Two upright posts stand in the air gap behind an oven's insulation. They prop the rear of the deck that carries the electrics, and hold the heater and sensor wires away from the hot mat. Design the post; we need 800 a year.

Datum: top of the base, at the inside of the back panel; x forward, z up.

- Base: one M4 screw from below, at x 31.
- Deck: underside at z 427.5; one M4 screw from above, at x 31. About 20 N rests on each post.
- Insulation: its face is at x 34, from z 11 to z 392. Clip pins stand out to x 29, the nearest 18.5 to one side of the post's middle.
- Wires: bundles run up and down between post and back panel, tied with ordinary cable ties at several heights; leave them at least 15.

Indoor air, warm and dry.

A light prop with places for ties suits folded sheet: 1.5 mm galvanised DX51D, laser-cut and bent, with no coating to add.

The flat web is 30 wide and stands 20 mm from the back panel, which leaves the wires their room. Flanges of 9 mm fold forward along both edges. They turn a limp strip into a channel that easily carries 20 N, and end 5 mm short of the insulation. The post's edges, 15 mm from its middle, also pass the nearest pin.

At each end a foot of 22 mm folds forward the same way, above and below the mat. Each foot has a hole for a pressed-in M4 nut, so both screws can be driven from outside with no spanner behind. Overall height is 427.5, from base to deck.

Five pairs of slots, 70 mm apart, form bridges for cable ties. Each slot is 8 x 3, upright, and a pair straddles the bundle. The post is symmetrical, so one design serves both places.

The model, in build123d:

```python
"""Wire rail. Stands between base and deck, and keeps the wires off the insulation.
Drawn lying down: the origin is the middle of the web's rear face, z points forward and y up.
Places in the product count from the bench and the back panel's outer face, 23.5 below and 1 behind the brief's datum."""

from build123d import *

SKIN, SHEET, BASE_T = 1, 1.5, 2.5  # sheet gauges; each is bent at an inside radius of its thickness
FOOT_H, SEAM = 20, 451  # z of the casing's underside, and of the seam under the control housing
BASE_Z, DECK_Z = FOOT_H + SKIN + BASE_T, SEAM + SHEET  # their top faces
WIRE_RAIL_X, WIRE_RAIL_Y, WIRE_RAIL_W, WIRE_RAIL_LIP, WIRE_RAIL_FOOT = 21, 85, 30, 9, 22
WIRE_RAIL_Z, WIRE_RAIL_TIES, WIRE_TIE_PITCH = (BASE_Z + SEAM) / 2, 5, 70
CLINCH = {3: (4.2, 6.3, 1.5), 4: (5.4, 7.9, 2), 5: (6.4, 8.7, 2), 6: (8.7, 11, 4)}  # clinch nuts: hole, body, height
ON = (Align.CENTER, Align.CENTER, Align.MIN)
FORE, AFT, LEFT, RIGHT, UP, DOWN = (1, 0, 0), (-1, 0, 0), (0, -1, 0), (0, 1, 0), (0, 0, 1), (0, 0, -1)


def facing(way, x, y, z):
    """A frame at x, y, z whose z axis points that way; on an upright face its y axis points up."""
    across = {FORE: RIGHT, AFT: LEFT, LEFT: FORE, RIGHT: AFT, UP: FORE, DOWN: FORE}[way]
    return Plane((x, y, z), x_dir=across, z_dir=way).location


BOTH = (-1, 1)
WIRE_RAIL_AT = [facing(FORE, WIRE_RAIL_X, s * WIRE_RAIL_Y, WIRE_RAIL_Z) for s in BOTH]
RAIL_FOOT_SEATS, RAIL_HEAD_SEATS = ([facing(way, WIRE_RAIL_X + WIRE_RAIL_FOOT / 2, s * WIRE_RAIL_Y, z) for s in BOTH] for way, z in ((DOWN, BASE_Z - BASE_T), (UP, DECK_Z)))


def own(frame, places):
    """Places in the product, as the piece that stands at frame has them."""
    return [frame.inverse() * place for place in places]


def patch(x0, x1, y0, y1, r=0):
    """A rectangle between limits."""
    with BuildSketch() as face:
        with Locations(((x0 + x1) / 2, (y0 + y1) / 2)):
            Rectangle(x1 - x0, y1 - y0)
        if r:
            fillet(face.vertices(), r)
    return face.sketch


def nearest(sketch, *points):
    """The corners of a sketch that lie at these points."""
    return [sketch.vertices().sort_by_distance((x, y, 0))[0] for x, y in points]


def folded(points, t, r=0):
    """The section of a sheet with square bends: the points follow one face, and the metal lies to their left."""
    r = r or t
    path = [Vector(p) for p in points]
    lefts = [Vector(UP).cross((b - a).normalized()) for a, b in zip(path, path[1:])]
    other = [p + n * t for p, n in zip(path, [lefts[0], *(a + b for a, b in zip(lefts, lefts[1:])), lefts[-1]])]
    with BuildSketch() as section:
        Polygon(*[(p.X, p.Y) for p in path + other[::-1]], align=None)
        for k in range(1, len(path) - 1):
            outer, inner = (path[k], other[k]) if lefts[k - 1].cross(lefts[k]).Z > 0 else (other[k], path[k])
            fillet(nearest(section, (inner.X, inner.Y)), r)
            fillet(nearest(section, (outer.X, outer.Y)), r + t)
    return section.sketch


def flange(span, high, t, wide=0, lip=0):
    """A flange folded up along the y axis, its outer face on x = 0; above the bend it may be wider, or turn in as a lip."""
    with BuildPart() as fold:
        with BuildSketch(Plane.XZ):
            add(folded([(-3 * t, 0), (0, 0), (0, high)] + ([(-lip, high)] if lip else []), t))
        extrude(amount=span / 2, both=True)
        if wide:
            with Locations((-t / 2, 0, 2 * t)):
                Box(t, wide, high - 2 * t, align=ON)
    return fold.part


def tray(length, width, t, highs, spans=(0, 0, 0, 0), wides=(0, 0, 0, 0), lips=(0, 0, 0, 0)):
    """A sheet on z = 0 with flanges folded up at +x, +y, -x and -y, and a relief at each corner; sizes are outside."""
    x1, y1, x0, y0 = (s * (size / 2 - 2 * t * bool(high)) for s, size, high in zip((1, 1, -1, -1), (length, width) * 2, highs))
    middles = [(length / 2, (y0 + y1) / 2), ((x0 + x1) / 2, width / 2), (-length / 2, (y0 + y1) / 2), ((x0 + x1) / 2, -width / 2)]
    with BuildPart() as sheet:
        extrude(patch(x0, x1, y0, y1), amount=t)  # the brake leaves the corners open
        for k, full in enumerate((y1 - y0, x1 - x0) * 2):
            if highs[k]:
                with Locations(Pos(*middles[k]) * Rot(0, 0, 90 * k)):
                    add(flange(spans[k] or full, highs[k], t, wides[k], lips[k]))
    return sheet.part


def tie_bridge():
    """Two slots that a cable tie passes, for wires along x; the post has them turned by 90 degrees, for wires along y."""
    with BuildSketch() as slots:
        with GridLocations(0, 9, 1, 2):
            SlotOverall(8, 3)
    return slots.sketch


with BuildPart() as rail:
    add(tray(WIRE_RAIL_W, SEAM - BASE_Z, SHEET, (WIRE_RAIL_LIP, WIRE_RAIL_FOOT) * 2))
    with BuildSketch():
        with GridLocations(0, WIRE_TIE_PITCH, 1, WIRE_RAIL_TIES):
            add(tie_bridge(), rotation=90)
    extrude(amount=SHEET, mode=Mode.SUBTRACT)
    with Locations(own(WIRE_RAIL_AT[0], RAIL_FOOT_SEATS[:1] + RAIL_HEAD_SEATS[:1])):
        Cylinder(CLINCH[4][0] / 2, 8, mode=Mode.SUBTRACT)

result = rail.part
```
